Please design the lower jaw of a floating air brake, which presses a lining up against the underside of a horizontal disc.

Take the lining's centre as datum, with x pointing away from the disc's axis. The lining is 32 mm across and is bonded to the jaw's upper face. The disc's edge is at x = 17. Two vertical pins, 22.2 mm in diameter with an M10 thread in the lower end, stand at x = 58, y = ±20. Their ends are level with the jaw's upper face, and they carry the jaw.

The brake cylinder presses with 2.5 kN at 0.5 MPa and 3.5 kN at 0.7 MPa, all at the datum. An operator's handle can swing past underneath, so nothing may stick out below. The shop is dusty. Quantity: 120 a year.

The jaw is a short cantilever: the disc pushes it down at the lining, and the pins hold it 58 mm away. A flat plate does this, cut by laser from 12.7 mm S355.

The plate is 95 x 76 mm. It ends 5 mm past the lining and 16 mm past the pins' centres. The critical section runs through the two screw holes, where 3.5 kN x 58 mm gives about 180 MPa. That is roughly half of S355's yield, and the reason for not using a milder grade.

The screws are countersunk into the lower face, so the underside stays flush for whatever passes. The sinks also lie on the compressed side of the bend. The upper face stays flat for the lining, whose seat is left unpainted for the bond.

The part in CadQuery (millimetres):

```python
"""Column caliper anvil."""

import cadquery as cq

T13 = 12.7
CLEAR = {4: 4.5, 5: 5.5, 6: 6.6, 8: 9, 10: 11, 12: 13.5, 16: 17.5}  # ISO 273 medium
SUNK_HEAD = {5: (11.2, 3), 6: (13.44, 4), 8: (17.92, 5), 10: (22.4, 6)}  # ISO 10642: head, key

width = 76
end = 74
anvil_t = T13
pin_at = (58, 20)
screw = 10
lining_d = 32

caliper_pins = [(pin_at[0], k * pin_at[1]) for k in (-1, 1)]
front = -lining_d / 2 - 5

# drawn upside down, with the lining's face on z = 0: its screws are sunk, for the handle passes under them
anvil = (
    cq.Workplane("XY", origin=(front, 0, 0))
    .box(end - front, width, anvil_t, centered=(False, True, False))
    .edges("|Z")
    .fillet(3)
    .faces(">Z")
    .workplane(origin=(0, 0, 0))
    .pushPoints(caliper_pins)
    .cskHole(CLEAR[screw], SUNK_HEAD[screw][0], 90)  # ISO 10642
)

result = anvil
```
